At the tail of a 48 V robot two charging contacts have to be held, insulated from the steel frame and from each other, where a dock's sprung pins press on them: 40 mm apart, 49 mm above the floor, seated on a plane 432 mm behind the robot's middle. Each contact has a 24 mm head and an M6 stem reaching 28 mm back from that plane, with nuts and a cable lug whose barrel ends 37 mm back. The base plate's top is at height 29 and ends 401 mm behind the middle, with M5 threads at x 386, y ±36; the skirt's inner face is at x 433.5, curving to 432.6 at y ±46, and its ledge, at height 70, reaches in to x 375. 200 a year, dry indoor use.

The contacts sit 30 mm beyond the edge of the plate they are carried by, so the block is an L: a 60 mm long foot that reaches back onto the plate and an upright wall at the front. I mill it from acetal plate, which insulates, machines cleanly and takes up little moisture. At 200 a year that beats paying for a mould.

The wall is 14 mm thick and 36 mm high, so its top at 65 stays 5 mm under the skirt's ledge. Its 6.6 mm holes are 20 mm above the foot's underside, which puts the contacts at 49. At 92 mm wide, the block's front corners still clear the curved skirt by about half a millimetre.

The foot is 10 mm thick, with its screws 46 mm behind the front face. That is past the cable lugs, which end 37 mm back, so a key comes straight down behind them. The block goes in before the skirt, whose ledge then covers the screws.

The model, in CadQuery:

```python
"""Contact block. Insulates the charging contacts. x = 0 is the face that they sit on, and z = 0 the foot's underside, at height 29."""

import cadquery as cq

CLEARANCE = 23  # above the floor
CLEAR = {3: 3.4, 4: 4.5, 5: 5.5, 6: 6.6}  # clearance holes, ISO 273
PLATE_T = 6
BASE_TOP = CLEARANCE + PLATE_T
CONTACT_Y = 20
CONTACT_Z = 49
BLOCK_X, BLOCK, BLOCK_WALL, BLOCK_FOOT, BLOCK_SCREWS = 432, (60, 92, 36), 14, 10, (386, 36)
SIDES = (-1, 1)

CONTACTS = [(side * CONTACT_Y, CONTACT_Z - BASE_TOP) for side in SIDES]
BLOCK_SCREW_PLACES = [(BLOCK_SCREWS[0] - BLOCK_X, side * BLOCK_SCREWS[1]) for side in SIDES]

length, width, height = BLOCK

# The L-shaped side, extruded across the width
block = (
    cq.Workplane("XZ")
    .polyline(
        [
            (0, 0),
            (0, height),
            (-BLOCK_WALL, height),
            (-BLOCK_WALL, BLOCK_FOOT),
            (-length, BLOCK_FOOT),
            (-length, 0),
        ]
    )
    .close()
    .extrude(width / 2, both=True)
)

# Holes for the contacts through the wall, and for the screws through the foot
contact_holes = cq.Workplane("YZ").pushPoints(CONTACTS).circle(CLEAR[6] / 2).extrude(BLOCK_WALL, both=True)
screw_holes = cq.Workplane("XY").pushPoints(BLOCK_SCREW_PLACES).circle(CLEAR[5] / 2).extrude(BLOCK_FOOT, both=True)

result = block.cut(contact_holes).cut(screw_holes)
```
